This gear turns the column of a handling machine by walking round a fixed ring gear.
- Ring gear: module 3, 120 teeth, 20° pressure angle, straight teeth. The gears overlap over 33 mm of width.
- Axes are 210 mm apart and can be shifted a little to set a backlash of 0.15 mm.
- Reducer shaft: 28 mm in diameter with a key 8 mm wide. It stands 37.5 mm out of its shoulder and has an M8 thread in its end for a clamping washer.
- Torque: 167 N m in steady work, 250 N m when braking, both ways.
- Grease and some abrasive dust, two shifts a day.
- 60 a year.

Centre distance and module leave one answer: 2 x 210 / 3 - 120 = 20 teeth, which also hobs without undercut.

Braking puts 250 / 0.030 = 8.3 kN on a tooth. At its root that is about 8,300 / (33 x 3 x 0.32) = 260 MPa, reversing. Plain steel would tire and wear in the dust, so I use 16MnCr5, turned, broached and hobbed, then case-hardened, with the bore ground last.

The gear is 38 mm wide, half a millimetre longer than the shaft. The end washer therefore clamps the gear against the shoulder and doesn't bottom on the shaft. Between keyway and tooth root 9 mm of metal remain, three modules, so the key doesn't split the rim. The teeth are thinned by 0.15 mm to leave room for the backlash.

CAD program (CadQuery, mm):

```python
"""Pinion."""

import math
import cadquery as cq

KEY = {14: (5, 2.3), 19: (6, 2.8), 22: (6, 2.8), 28: (8, 3.3)}  # DIN 6885 by shaft: width, depth in the hub
LEAD_IN = 0.5
MODULE = 3
PINION_TEETH = 20
BACKLASH = 0.15
PINION_W = 38
PINION_BORE = 28


def keyway(bore, z0, z1):
    width, depth = KEY[bore]
    return (
        cq.Workplane("XY", origin=(0, 0, z0))
        .box(bore / 2 + depth, width, z1 - z0, centered=(False, True, False))
    )


def gear_outline(teeth, start=0):
    """Involute teeth of 20 degrees, the first at the angle start."""
    pitch, pressure = MODULE * teeth / 2, math.radians(20)
    base, tip, root = pitch * math.cos(pressure), pitch + MODULE, pitch - 1.25 * MODULE
    blend = 0.4 * MODULE  # root radius
    low = max(base, root + blend)

    def half(r):
        roll = math.acos(base / r)
        return (math.pi * MODULE / 2 - BACKLASH) / (2 * pitch) + math.tan(pressure) - pressure - math.tan(roll) + roll

    def at(r, a):
        return (r * math.cos(a), r * math.sin(a))

    step, wide = 2 * math.pi / teeth, half(low) * low
    outline = cq.Workplane("XY")
    for k in range(teeth):
        middle = math.radians(start) + k * step
        bottoms, flanks = [], []
        for s in (-1, 1):
            bottoms.append([
                at(root + blend * up, middle + s * (wide + blend * out) / (root + blend * up))
                for up, out in ((0, 1), (0.3, 0.3), (1, 0))
            ])
            flanks.append([at(r, middle + s * half(r)) for r in (low, pitch, tip)])

        outline = outline.lineTo(*bottoms[0][0]) if k else outline.moveTo(*bottoms[0][0])
        outline = outline.threePointArc(*bottoms[0][1:])
        if base > root + blend:
            outline = outline.lineTo(*flanks[0][0])
        outline = (
            outline.threePointArc(*flanks[0][1:])
            .threePointArc(at(tip, middle), flanks[1][2])
            .threePointArc(flanks[1][1], flanks[1][0])
        )
        if base > root + blend:
            outline = outline.lineTo(*bottoms[1][2])
        outline = outline.threePointArc(bottoms[1][1], bottoms[1][0])
    return outline.close()


pinion = (
    gear_outline(PINION_TEETH)
    .extrude(PINION_W)
    .faces(">Z")
    .workplane(origin=(0, 0, PINION_W))
    .cskHole(PINION_BORE, PINION_BORE + 2 * LEAD_IN, 90)
    .cut(keyway(PINION_BORE, 0, PINION_W))
)

result = pinion
```
